- This shaft moves the three contact arms of a 690 V circuit breaker together and insulates them from each other, close to the arcs.
- Datum: its axis at mid-width, contacts closed; y toward the contacts, z toward the front.
- It turns 26.5° in 11.25 mm bearings at x = ±18 to ±26.5.
- Arms, 6 mm thick, at x = 0 and ±35, on 4 mm pins at (-2, -13.5) that clasp 13.2 mm. Stop each arm on its edge y = 1.5 after 2.5° of closing, and on z = -9.5 after 15° of opening.
- One 74 N spring per arm: 7.1 mm diameter, 15 mm long, standing on z = -9.5 at y = 8.
- Drive links: inner faces x = ±11.3, 4 mm pin at (17, 3.4).
- Contact force: 15 N per arm, 47 mm from the axis.
- If a contact is welded, block the handle yoke's heels (x = ±15.3 to ±17.3) near (-9, 10): 120 x 50 / 18 = 333 N in all.
- 60,000 a year.

Three live arms must move as one, so the bar is a single piece of insulating BMC, a thermoset that doesn't melt beside the arc. It is compression moulded.

- **Journals.** They are 11 mm thick. With the contacts closed, an outer pole twists one with 15 x 47 = 705 N mm, or 16 x 705 / (π x 11³) = 2.7 MPa.
- **Carriers.** Each is 13.2 mm wide with a 6.4 mm slot, leaving 3.4 mm cheeks for the arm's pin. The slot's end faces lean 2.5° and 15°, so the arm meets each stop flat.
- **Spring pockets.** They are 8.3 mm wide, with a 2.5 mm roof that takes the spring.
- **Crank.** The centre carrier widens to 22.2 mm and fits between the links with 0.2 mm a side.
- **Lugs.** Two lugs stand under the yoke's heels while the contacts are closed, and swing clear as they open.

The mould parts through the axis, with 0.5° draft both ways. Slides form the pin holes.

The part in FreeCAD (millimetres):

```python
"""Crossbar. Each slot stops its arm's horn once the wipe is spent, and its back when it is blown open.
While a contact is closed or welded, the two lugs stop the yoke's heels short of OFF, and the main springs throw the handle back to ON.
The brief's datum, the bar's axis, lies at y = -5, z = 30 here."""

import math
import FreeCAD as App
import Part
from FreeCAD import Vector

WIDTH = 107
PITCH = 35
DRAFT = 0.5
SIDE = WIDTH / 2
POLES = (-PITCH, 0, PITCH)
SIDES = (-1, 1)
ARM_T = 6
HORN_Y = (-12.5, -3.5)
CROSSBAR = (-5, 30)
ARM_PIN = (-7, 16.5)
COUPLING = (12, 33.4)
WIPE = 2.5
BLOW_OFF = 15
PIN_D = 4
PLAY = 0.15
JOURNAL_D = 11
HUB_X = 6.6
YOKE_T = 2
LOWER_X = 11.3
YOKE_X = 15.3
CONTACT_SPRING = (1.4, 7.1, 5.3, 16.9, 15)
CONTACT_SPRING_Y = 3
ARM_BACK = 20.5


def turned(point, centre, angle):
    turn = App.Rotation(Vector(0, 0, 1), angle)
    v = turn.multVec(Vector(*point) - Vector(*centre)) + Vector(*centre)
    return v.x, v.y


def outline(corners, x):
    """A face at x from (y, z) corners, each with an optional fillet radius."""
    points = [Vector(x, c[0], c[1]) for c in corners]
    starts, ends, arcs = [], [], []
    for i, p in enumerate(points):
        r = sum(corners[i][2:])
        if not r:
            starts.append(p)
            ends.append(p)
            arcs.append(None)
            continue
        u = (points[i - 1] - p).normalize()
        w = (points[(i + 1) % len(points)] - p).normalize()
        half = u.getAngle(w) / 2
        start = p + u * (r / math.tan(half))
        end = p + w * (r / math.tan(half))
        middle = p + (u + w).normalize() * (r / math.sin(half) - r)
        starts.append(start)
        ends.append(end)
        arcs.append(Part.Arc(start, middle, end).toShape())
    edges = []
    for i, arc in enumerate(arcs):
        if arc:
            edges.append(arc)
        edges.append(Part.makeLine(ends[i], starts[(i + 1) % len(points)]))
    return Part.Face(Part.Wire(edges))


def post(x, y, d, z0, z1, taper=DRAFT):
    r1 = d / 2 - (z1 - z0) * math.tan(math.radians(taper))
    return Part.makeCone(d / 2, r1, z1 - z0, Vector(x, y, z0))


def across(corners, x0, x1):
    """A (y, z) profile, extruded along x."""
    return outline(corners, x0).extrude(Vector(x1 - x0, 0, 0))


def axle(centre, d, x0, x1):
    return Part.makeCylinder(d / 2, x1 - x0, Vector(x0, *centre), Vector(1, 0, 0))


def hub(profile, x, half, taper=DRAFT):
    """A (y, z) profile on the crossbar, its sides drafted both ways from the axis."""
    slope = math.tan(math.radians(taper))
    low, mid, high = 5, CROSSBAR[1], 45
    at_low = half - (mid - low) * slope
    at_high = half - (high - mid) * slope
    section = [(-at_low, low), (at_low, low), (half, mid), (at_high, high), (-at_high, high), (-half, mid)]
    points = [Vector(x + dx, -25, v) for dx, v in section]
    lump = Part.Face(Part.makePolygon(points + points[:1])).extrude(Vector(0, 50, 0))
    return lump.common(across(profile, x - 20, x + 20))


z, top = CROSSBAR[1], ARM_BACK + CONTACT_SPRING[4] + 2.5
rear = [(-11.3, z), (-11.2, top, 6)]
carrier = rear + [(8.7, top, 1.5), (8.8, z), (8.7, 22.5, 2), (-4, 11.8, 4), (-11.1, 11.8, 4.2)]
crank = rear + [(7, top), (15.9, top - 0.5, 3.9), (16, z), (15.9, 28, 2), (8, 24, 2), (-11.2, 24, 3)]
lug = [(-16.5, z), (-16.4, 39.4, 0.8), (-11.6, 40.7, 1), (-1.6, 34.3), (-1.6, z)]
horn = [(HORN_Y[1] + (v - ARM_PIN[1]) * math.tan(math.radians(WIPE)), v) for v in (z, 42)]
slot = [(-20, 8), (22, 8), *[turned((y, ARM_BACK), ARM_PIN, BLOW_OFF) for y in (24, 4)], (CONTACT_SPRING_Y, z), *horn, (-20, 42)]

bar = axle(CROSSBAR, JOURNAL_D, -PITCH, PITCH)
hubs = [hub(crank, 0, LOWER_X - 0.2)] + [hub(lug, s * (YOKE_X - 0.1), YOKE_T) for s in SIDES]
hubs += [hub(carrier, x, HUB_X) for x in POLES]
bar = bar.multiFuse(hubs).removeSplitter()
for x in POLES:
    bar = bar.cut(hub(slot, x, ARM_T / 2 + 0.2, -DRAFT))
    bar = bar.cut(post(x, CONTACT_SPRING_Y, 8.3, 14, ARM_BACK + CONTACT_SPRING[4]))
for pin in (ARM_PIN, COUPLING):
    bar = bar.cut(axle(pin, PIN_D + PLAY, -SIDE, SIDE))

result = bar.removeSplitter()
Part.show(result)
```
